Standing on a robot's neck spindle, this part carries a 0.53 kg head that nods. From the spindle's top face and axis: four pilot holes for 2.9 mm screws lie on a 16.5 mm radius at 45 degrees, cables rise through the middle in a grommet for an 18 mm hole, and the tilt axis is 50 mm up. The head's bracket has legs with inner faces 47 mm to each side, borne by M3 clinch standoffs on that axis; its front web has its back 40 mm ahead of the axis, from 37 above to 5 below. A gearmotor (4 mm boss, M1.6 screws 9 apart) sits on the left 42 mm from the axis, 45 degrees below rearward, and an M7 angle sensor at 45.4 mm, 15 degrees below. A clip for their leads is screwed into an M3 thread in this part's foot, 26 mm to the right of the spindle's axis. The head must stop 17 degrees up and 7 down against 0.84 N m. Everything stays within 84 mm of the axis's middle; 3,000 a year.

Two upright ears on a flat foot make a U, so I laser-cut 2 mm 5052 aluminium and fold it with 2 mm inside radii. No mould is needed.

The U is 72 mm wide. That leaves 11 mm between each ear and the bracket's leg for the tilt gears, while motor and sensor sit between the ears.

Folding shifts holes a little, and the two pivots must line up. Their 4.2 mm holes, and those for motor and sensor, are therefore drilled in one jig after bending.

The ears double as end stops. A nose meets the back of the web from 14 to 20 mm above the axis when the head looks up, and a ledge catches its lower edge when it looks down. At the nose, 0.84 N m over 17 mm is about 49 N, or 2 MPa on the two edges, whose rounded corners leave 6 mm of flat each.

The model, in CadQuery:

```python
"""Yoke."""

import math
import cadquery as cq

PIVOT_Z = 257
TILT_RANGE = [-5, 15]
TILT_STOPS = (TILT_RANGE[0] - 2, TILT_RANGE[1] + 2)
CLEAR = 3.4
SHEET = 2
BEND_R = 2
PILOT_PLAY = 0.1
CLINCH_HOLE = 4.2  # for self-clinching M3 nuts and standoffs
WHEEL_R = 30
CASE = [(-18, -18, 16), (4, -18, 18), (58, 1, 7), (61, 33, 6), (-18, 33, 6)]  # corners and their radii
DECK_Z = WHEEL_R + CASE[3][1]
DECK_TOP = DECK_Z + SHEET
GROMMET_HOLE = 18
POST_L = 100
NECK_FOOT = DECK_TOP + POST_L
NECK_Z = NECK_FOOT + 7  # 35 below the spindle's top face
LEAD_CLIP_AT = (-26, 0)
SPINDLE_H = 35
YOKE_SCREW_R = 16.5
NECK_MODULE = 0.8
SENSOR_TEETH = 24
N20_SCREWS = 9
N20_CLEAR = 1.8
N20_BOSS = 4
POT_BUSH = 7
YOKE_Z, YOKE_X = NECK_Z + SPINDLE_H, 36
YOKE_REAR = [(-21, 0, 0), (21, 0, 0), (21, 8, 1), (37, 10, 8), (58, 44, 8), (8, 61, 10)]  # corners of the ears and their radii
YOKE_THROAT, YOKE_KNEE = (-12, 58, 5), (-21, 24, 8)
NOSE_SPAN, LEDGE_SPAN, LEDGE_T = (21, 13), (-18, -43), 7  # where the ears stop the web of the head's bracket (CRADLE): above, and in front of the tilt axis
SECTOR_TEETH = 90
TILT_PINION = 15
TILT_SHIFT = 0.2
TILT_MOTOR_DIP = 45
TILT_SENSOR_DIP = 15
TILT_MOTOR_R = NECK_MODULE * (SECTOR_TEETH + TILT_PINION) / 2
TILT_SENSOR_R = NECK_MODULE * (SECTOR_TEETH + SENSOR_TEETH - 2 * TILT_SHIFT) / 2
CRADLE_Y = -42  # front of the web
CRADLE_ARM = [(-37, 0, 0), (5, 0, 0), (5, 10, 6), (20, 28, 12), (20, 62, 18), (-20, 62, 18), (-37, 12, 10)]  # below the tilt axis, behind the web, radius
FAR = 110  # a distance beyond the part's reach


def sin(degrees):
    return math.sin(math.radians(degrees))


def cos(degrees):
    return math.cos(math.radians(degrees))


def polar(radius, degrees):
    return radius * cos(degrees), radius * sin(degrees)


def cornered(corners):
    """A polygon from (x, y, radius) corners."""
    outline = cq.Sketch().face(cq.Wire.makePolygon([cq.Vector(x, y, 0) for x, y, _ in corners], close=True))
    for x, y, radius in corners:
        if radius:
            outline.reset().vertices(cq.selectors.NearestToPointSelector((x, y, 0))).fillet(radius)
    return outline.reset()


def ring_of(radius, count, start=0):
    return [polar(radius, start + k * 360 / count) for k in range(count)]


YOKE_SCREWS = ring_of(YOKE_SCREW_R, 4, 45)


def u_bracket(half_width, side_view):
    """A channel bent from sheet: its web lies on z = 0, and both legs have the outline side_view in (y, z)."""
    height, inner = FAR, half_width - SHEET
    profile = cornered([(-half_width, height, 0), (-half_width, 0, BEND_R + SHEET), (half_width, 0, BEND_R + SHEET), (half_width, height, 0),
                        (inner, height, 0), (inner, SHEET, BEND_R), (-inner, SHEET, BEND_R), (-inner, height, 0)])
    channel = cq.Workplane("XZ", origin=(0, FAR, 0)).placeSketch(profile).extrude(2 * FAR)
    legs = cq.Workplane("YZ", origin=(-FAR, 0, 0)).placeSketch(cornered(side_view)).extrude(2 * FAR)
    return channel.intersect(legs)


TILT_MOTOR_AT, TILT_SENSOR_AT = polar(TILT_MOTOR_R, -TILT_MOTOR_DIP), polar(TILT_SENSOR_R, -TILT_SENSOR_DIP)


def nodded(y, z, tilt):
    """Where a point of the head, given from the tilt axis, lies on the yoke's ear at this tilt."""
    return y * cos(tilt) + z * sin(tilt), PIVOT_Z - YOKE_Z + z * cos(tilt) - y * sin(tilt)


WEB_FOOT = -CRADLE_ARM[1][0]
NOSE = [(*nodded(CRADLE_Y + SHEET, z, TILT_STOPS[1]), 1) for z in NOSE_SPAN]  # meets the back of the web, looking up
LEDGE = [(*nodded(y, z, TILT_STOPS[0]), radius) for y, z, radius in  # meets its lower edge, looking down
         ((LEDGE_SPAN[0], WEB_FOOT, 5), (LEDGE_SPAN[1], WEB_FOOT, 0.5), (LEDGE_SPAN[1], WEB_FOOT - LEDGE_T, 2))]
YOKE_EAR = [*YOKE_REAR, *NOSE, YOKE_THROAT, *LEDGE, YOKE_KNEE]

web_holes = (
    cq.Workplane("XY")
    .circle(GROMMET_HOLE / 2)
    .pushPoints(YOKE_SCREWS).circle(CLEAR / 2)
    .pushPoints([LEAD_CLIP_AT]).circle(1.5)  # M3
    .extrude(SHEET)
)

side = (0, 0, PIVOT_Z - YOKE_Z)
tilt_axis = (
    cq.Workplane("YZ", origin=side)
    .workplane(offset=-YOKE_X)
    .circle(CLINCH_HOLE / 2)
    .extrude(2 * YOKE_X)
)
motor_y, motor_z = TILT_MOTOR_AT
drive_holes = (
    cq.Workplane("YZ", origin=side)
    .pushPoints([TILT_SENSOR_AT]).circle((POT_BUSH + PILOT_PLAY) / 2)
    .pushPoints([TILT_MOTOR_AT]).circle((N20_BOSS + PILOT_PLAY) / 2)
    .pushPoints([(motor_y - N20_SCREWS / 2, motor_z), (motor_y + N20_SCREWS / 2, motor_z)]).circle(N20_CLEAR / 2)
    .extrude(YOKE_X)
)

yoke = u_bracket(YOKE_X, YOKE_EAR).cut(web_holes).cut(tilt_axis).cut(drive_holes)

result = yoke
```
